A gear case hangs under the floor of a vehicle by four posts. Design the post; 4,000 a year.

Take the post's axis and the top of the case's flange as datum. The underside of a 40 mm wide floor bearer, a tube with its edges rounded 6 mm, is 199.5 mm above. The post is welded to it, with its axis up to 8 mm off the bearer's middle. An M8 × 25 screw comes up from below on the axis, through 14 mm of flanges.

Beside the front posts the wall of the case rises 15 mm from the axis, so nothing may reach it. Drive torque and weight pull or push each post with 1 kN, and bumps add 200 N sideways at the lower end. The threads are cut after the frame is welded, so that all four line up. Mud and water splash the post.

The screw needs a thread in the post's own end, so I choose solid round bar rather than a tube with an insert.

The diameter is 22 mm. That leaves 7 mm of steel round the M8 thread and 4 mm of air to the case wall. It also keeps the post under the bearer when it stands 8 mm off the middle. There 5 mm of its end lies under the bearer's rounded edge, and the weld has to fill a gap of up to 2.7 mm.

Sideways load bends it at the weld: 200 N × 199.5 mm / 1,045 mm³ = 38 MPa. The 1 kN along the axis adds under 3 MPa. S235 is ample and welds well.

The bar is sawn square to 199.5 mm, which fills the gap exactly. The screw enters 25 - 14 = 11 mm, and the hole is 20 mm deep so the tap has room to run out. Drilling after welding takes out the weld's distortion. The post is then powder coated with the frame against mud and water, with its thread plugged.

The part in CadQuery (millimetres):

```python
"""Case post."""

import cadquery as cq

REAR_RADIUS = 450
DECK_Z = 840
PANEL = 4
BEARER = 40
BEARER_TOP = DECK_Z - PANEL
RAIL_TOP = BEARER_TOP - BEARER
MODULE = 3
PINION_TEETH = 18
FINAL_TEETH = 75
FINAL_STAGE = MODULE * (PINION_TEETH + FINAL_TEETH) / 2
DRIVE_Z = REAR_RADIUS + FINAL_STAGE
FLANGE = 7

result = (
    cq.Workplane("XY")
    .circle(22 / 2)
    .extrude(RAIL_TOP - DRIVE_Z - FLANGE)
    .faces("<Z")
    .workplane()
    .hole(8, 20)
)
```
